- One of two hinged blades on a rotor that turns anticlockwise seen from above, on a camera quadcopter.
- Datum: pivot axis at the blade's underside, 0.1 mm above the motor's flat bridge. The rotor's shaft is 5.5 mm away, 2 mm thick, and stands 3 mm above the bridge.
- Pivot screw: shoulder 3.2 mm across, head 4 mm across and 1.4 mm high, head's underside at 3.8 mm. The blade must swing freely on it, at least 90 degrees each way for packing.
- The twin blade's pivot is 11 mm away, beyond the shaft.
- The nearest rotor of equal size has its shaft 121.4 mm away; the discs must not touch.
- Each pair lifts 0.61 N at 9,700 rpm in hover and 1.27 N at 14,000 rpm at most.
- Outdoors, 0 to 40 °C; knocks against grass.
- 80,000 a year.

Spin pulls this blade hardest. About 0.8 g centred 31 mm from the shaft pulls 53 N at 14,000 rpm. That is some 6 MPa where the blade leaves its boss; 0.64 N of lift, 33 mm further out, adds about 11 in bending. Glass-filled nylon carries both.

The tip runs at 59.7 mm radius, leaving 2.0 mm between neighbouring discs. Seen from above, the blade is 14.3 mm wide at half radius, close to its widest. The pitch falls from about 19 degrees near the root to 10 near the tip, because the outer part moves faster and meets the air at a flatter angle. Thickness tapers from 1.6 to 0.85 mm, and the edges are rounded and at least 0.7 mm thick, so they fill in the mould.

The boss is 6.3 mm across and 5.2 mm high. Its 3.35 mm bore and sunk head seat leave 0.15 mm of end float, so the blade swings out by itself, and the screw's head ends flush.

The model, in FreeCAD:

```python
"""Blade CCW."""

import FreeCAD as App
import Part
from FreeCAD import Vector
from math import radians, sin, tan

PIVOT, BOSS_R, BOSS_H, BLADE_PLAY = 5.5, 3.15, 5.2, 0.1
SHOULDER_D = 3.2
SHOULDER_L = 3.9
BLADE_HEAD_D = 4
BLADE = [(7, 2.3, -2.3, 0.9, 2.4, 1.6), (10, 4.1, -3.1, 0.4, 2.8, 1.5), (15, 6.2, -5.1, -0.3, 3.7, 1.35), (20, 6.9, -6.6, -0.4, 4.1, 1.25),
         (30, 6.6, -7.1, 0.2, 3.9, 1.15), (40, 5.8, -6.6, 0.7, 3.4, 1.1), (50, 4.4, -5.0, 1.2, 3.0, 1.0), (55.5, 3.3, -3.7, 1.5, 2.7, 0.95),
         (58.7, 2.4, -2.5, 1.7, 2.5, 0.9), (59.7, 1.5, -1.5, 1.8, 2.3, 0.85)]
BLADE_EDGE = 0.7
BOTH = (1, -1)


def slope(angle):
    return tan(radians(angle))


def post(x, y, z0, z1, d, draft):
    """A round post of diameter d at z0; it grows toward z1 by the draft."""
    base, high = Vector(x, y, z0), abs(z1 - z0)
    cone = Part.makeCone(d / 2, d / 2 + high * slope(draft), high, base, Vector(0, 0, z1 - z0))
    # the seam lies clear of the blade
    return cone.rotated(base, Vector(0, 0, 1), 90)


def turned(points):
    """A solid of revolution about z through points (radius, height)."""
    corners = [Vector(-r, 0, z) for r, z in points]
    profile = Part.Face(Part.makePolygon(corners + corners[:1]))
    return profile.revolve(Vector(0, 0, 0), Vector(0, 0, 1), 360)


def blade_line(row, f):
    """The cambered middle line of a blade's section, at a share f of the chord."""
    r, lead, trail, lead_drop, trail_drop, _ = row
    return Vector(r - PIVOT, lead + (trail - lead) * f, BOSS_H - lead_drop - (trail_drop - lead_drop) * f + 0.13 * (lead - trail) * f * (1 - f))


def spline(points):
    curve = Part.BSplineCurve()
    curve.interpolate(points)
    return curve.toShape()


def blade_section(row):
    """A cambered aerofoil with round edges."""
    shares = [k / 6 for k in range(7)]
    edge = max(BLADE_EDGE, row[5] - 0.5)
    half = [Vector(0, 0, (edge + (row[5] - edge) * abs(sin(radians(180 * f ** 0.7))) ** 0.8) / 2) for f in shares]
    over, under = ([blade_line(row, f) + h * s for f, h in zip(shares, half)] for s in BOTH)
    nose = Vector(0, edge * 0.4, 0)
    return Part.Wire([spline(over), Part.Arc(over[-1], blade_line(row, 1) - nose, under[-1]).toShape(),
                      spline(under[::-1]), Part.Arc(under[0], blade_line(row, 0) + nose, over[0]).toShape()])


def make_blade_ccw():
    """Its origin is on the pivot, at the boss's underside."""
    blade = Part.makeLoft([blade_section(row) for row in BLADE], True, False, False, 8)
    boss = turned([(0, 0), (BOSS_R - 0.05, 0), (BOSS_R, BOSS_H / 2), (BOSS_R, BOSS_H - 0.8), (BOSS_R - 0.02, BOSS_H - 0.2), (BOSS_R - 0.2, BOSS_H), (0, BOSS_H)])
    blade = blade.fuse(boss).removeSplitter()
    seat = SHOULDER_L - BLADE_PLAY - 0.05
    blade = blade.cut(post(0, 0, seat, -1, SHOULDER_D + 0.15, 0.5))
    blade = blade.cut(post(0, 0, seat, BOSS_H + 1, BLADE_HEAD_D + 0.3, 1))
    return blade.removeSplitter()


result = make_blade_ccw()
Part.show(result)
```
